An upright gauge glass, 11 mm outside and 8 mm bore with ground ends, is clamped endwise. We need the seal for its ends, two per gauge, so 4,000 a year.

Datum: the glass's end face. The opposite face is flat with an 8 mm hole in it; at the bottom it is brass, at the top a PTFE washer. The distance between the two is 3.2 mm, but it shifts by up to 0.19 mm either way when the guard tube is adjusted. That tube has a 12.7 mm bore, and the glass must never touch it; nothing else centres the glass.

Gear oil and air pass through the middle, 5 mm wide or more. Temperature -20 to 121 °C, no pressure. The fitter should not be able to mix up top and bottom.

The shifting gap sets the thickness. At 4 mm the squeeze is 0.8 mm, or 20%, and the 0.19 mm moves it only between about 15 and 25%. A 2 mm gasket would swing twice as far.

Since nothing else centres the glass, the gasket has a lip on each face, 1 mm high. One enters the glass and the other the hole opposite. Each lip is 8 mm across at its root and 7.4 at its tip, so it finds its way in. The glass then stands 0.85 mm clear of the tube. Both faces are alike, so there is no wrong way up, and one part serves both ends.

Outside it measures 11.5 mm, which leaves 0.6 mm all round for the rubber to bulge. The 5.5 mm bore passes the oil.

I have it compression moulded in fluoroelastomer, which stands hot gear oil. The mould parts at mid height, away from both sealing faces.

CAD program (OpenSCAD, mm):

```openscad
// Glass gasket. One at each end of the glass. Its lips enter the glass and the hole opposite, and hold the glass clear of the guard tube.

$fn = 96;

BREAK = 0.3;  // edge break and lead-in
GLASS_D = 11;
GLASS_WALL = 1.5;
GASKET_D = 11.5;
GASKET_T = 4;
GASKET_BORE = 5.5;
GASKET_LIP = 1;
GLASS_BORE = GLASS_D - 2 * GLASS_WALL;

// The profile that is revolved about z, from corners [diameter, z].
module half_section(corners) {
    polygon([for (c = corners) [c[0] / 2, c[1]]]);
}

tip = GLASS_BORE - 2 * BREAK;
top = GASKET_T + GASKET_LIP;

module gasket() {
    rotate_extrude()
        half_section([
            [GASKET_BORE, -GASKET_LIP], [tip, -GASKET_LIP], [GLASS_BORE, 0], [GASKET_D, 0], [GASKET_D, GASKET_T],
            [GLASS_BORE, GASKET_T], [tip, top], [GASKET_BORE, top],
        ]);
}

gasket();
```
